- Middle shaft of a two-stage spur drive, running in oil.
- Places along it are from the outer face of its first bearing. Two bearings, 15 x 35 x 11 mm, lie at 0 to 11 and 53 to 64 mm. Support washers 2 mm thick stand against their inner sides.
- A driven wheel with a 15 mm bore and a keyway 5 mm wide sits at 13 to 26 mm: 88 teeth, module 1.
- The shaft drives a gear of 64 teeth, module 1.5, at 30 to 50 mm, with its axis 57 mm away. That gear's teeth are shifted inward by 0.4 module.
- Peak torque 37 N·m, up to 891 rpm, in both directions.
- 600 a year.

A centre distance of 57 mm leaves 12 teeth for the pinion. At that count its outside is only 22.2 mm, so I cut it from the shaft itself.

Twelve standard teeth would be undercut. Shifting them out by 0.4 module, to match the gear, cures that and lifts the root to 15.45 mm, just above the journals, so the hob runs out without touching them. The tooth force of 37 / 0.009 = 4.1 kN, with the wheel's share, bends the root section with about 56 N·m, or 155 MPa.

The shaft is 16MnCr5, turned and hobbed. The teeth are case-hardened and keep a tough core. The journals are ground to 15.01 mm. The wheel's seat is 15.03 mm, and nominally this fit alone carries about 100 N·m. A 5 × 12 mm keyway is there as a back-up. The pinion runs from 26 to 51 mm, so its ends also locate the wheel and one washer.

The model, in CadQuery:

```python
"""Intermediate shaft, along z. The first bearing's outer face, the brief's 0, lies at z = -41."""

import math
import cadquery as cq

TIGHT_FIT = 0.01
WHEEL_FIT = 0.03
SMALL_LEAD = 0.3
BEARINGS = {6202: (15, 35, 11, 21.4)}  # bore, outside, width, inner ring
SLOW_M = 1.5
SLOW_TEETH = 12
SHIFT, BACKLASH = 0.4, 0.08  # the pinions' teeth are shifted out, and the wheels' as far in
MIDDLE_BEARINGS_AT = (-41, 12)
FAST_AT, FAST_W, SLOW_AT, SLOW_W = -28, 13, -11, 20
KEYS = {"middle": (5, 5, 12, 3, 2.3)}
KEY_AT = {"middle": FAST_AT + FAST_W / 2}


def shaft_outline(start, steps, lead):
    """(radius, z) along a stepped shaft; steps are (diameter, end), and every outer corner has a lead-in, unless the diameters differ by less than 0.2."""
    points, sizes = [], [0, *[d for d, _ in steps], 0]
    for before, (d, end), after in zip(sizes, steps, sizes[2:]):
        first, last = (2 * lead if not other else 0 if d - other < 0.2 else (d - other) / 2 if d - other < 1.2 else lead for other in (before, after))
        points += [(d / 2 - first, start), (d / 2, start + first), (d / 2, end - last), (d / 2 - last, end)]
        start = end
    return list(dict.fromkeys(points))


def solid_outline(outline):
    return [(0, outline[0][1]), *outline, (0, outline[-1][1])]


def revolved(outline):
    """A piece turned about z from an outline of (radius, z)."""
    return cq.Workplane("XZ").polyline(outline).close().revolve(360, (0, 0), (0, 1))


def tip_diameter(module, teeth, shift):
    return module * (teeth + 2 + 2 * shift)


def gear_outline(module, teeth, shift, start):
    """Involute teeth of 20 degrees, one of them on +x."""
    pressure, pitch = math.radians(20), module * teeth / 2
    base, tip, root = pitch * math.cos(pressure), pitch + (1 + shift) * module, pitch - (1.25 - shift) * module
    half = ((math.pi / 2 + 2 * shift * math.tan(pressure)) * module - BACKLASH) / (2 * pitch) + math.tan(pressure) - pressure
    middle = (base + tip) / 2

    def polar(r, angle):
        return (r * math.cos(angle), r * math.sin(angle))

    def flank(r, side, tooth):
        roll = math.acos(min(base / r, 1))
        angle = half - math.tan(roll) + roll
        return polar(r, 2 * math.pi * tooth / teeth + side * angle)

    gear = cq.Workplane("XY").workplane(offset=start).moveTo(*flank(root, -1, 0))
    for tooth in range(teeth):
        gear = (
            gear.lineTo(*flank(base, -1, tooth))
            .threePointArc(flank(middle, -1, tooth), flank(tip, -1, tooth))
            .threePointArc(polar(tip, 2 * math.pi * tooth / teeth), flank(tip, 1, tooth))
            .threePointArc(flank(middle, 1, tooth), flank(base, 1, tooth))
            .lineTo(*flank(root, 1, tooth))
            .threePointArc(polar(root, 2 * math.pi * (tooth + 0.5) / teeth), flank(root, -1, (tooth + 1) % teeth))
        )
    return gear.close()


def key_seat(key, diameter):
    """Where a key lies on a shaft along z: on the floor of its keyway, toward +x."""
    return cq.Plane(origin=(diameter / 2 - KEYS[key][3], 0, KEY_AT[key]), xDir=(0, 0, 1), normal=(1, 0, 0))


def make_key(key, seat):
    width, height, length, _, _ = KEYS[key]
    return cq.Workplane(seat).slot2D(length, width).extrude(height)


def gaps_of(module, teeth, start, end):
    """What the hob takes out of a pinion that is cut on its shaft."""
    gear = gear_outline(module, teeth, SHIFT, start).extrude(end - start)
    return (
        cq.Workplane("XY").workplane(offset=start)
        .circle(tip_diameter(module, teeth, SHIFT))
        .extrude(end - start)
        .cut(gear)
    )


SLOW_PINION = (FAST_AT + FAST_W, SLOW_AT + SLOW_W + 1)
MIDDLE_SHAFT = shaft_outline(MIDDLE_BEARINGS_AT[0], [
    (BEARINGS[6202][0] + TIGHT_FIT, FAST_AT), (BEARINGS[6202][0] + WHEEL_FIT, SLOW_PINION[0]), (tip_diameter(SLOW_M, SLOW_TEETH, SHIFT), SLOW_PINION[1]),
    (BEARINGS[6202][0] + TIGHT_FIT, MIDDLE_BEARINGS_AT[1] + BEARINGS[6202][2])], SMALL_LEAD)

result = (
    revolved(solid_outline(MIDDLE_SHAFT))
    .cut(gaps_of(SLOW_M, SLOW_TEETH, *SLOW_PINION))
    .cut(make_key("middle", key_seat("middle", BEARINGS[6202][0])))
)
```
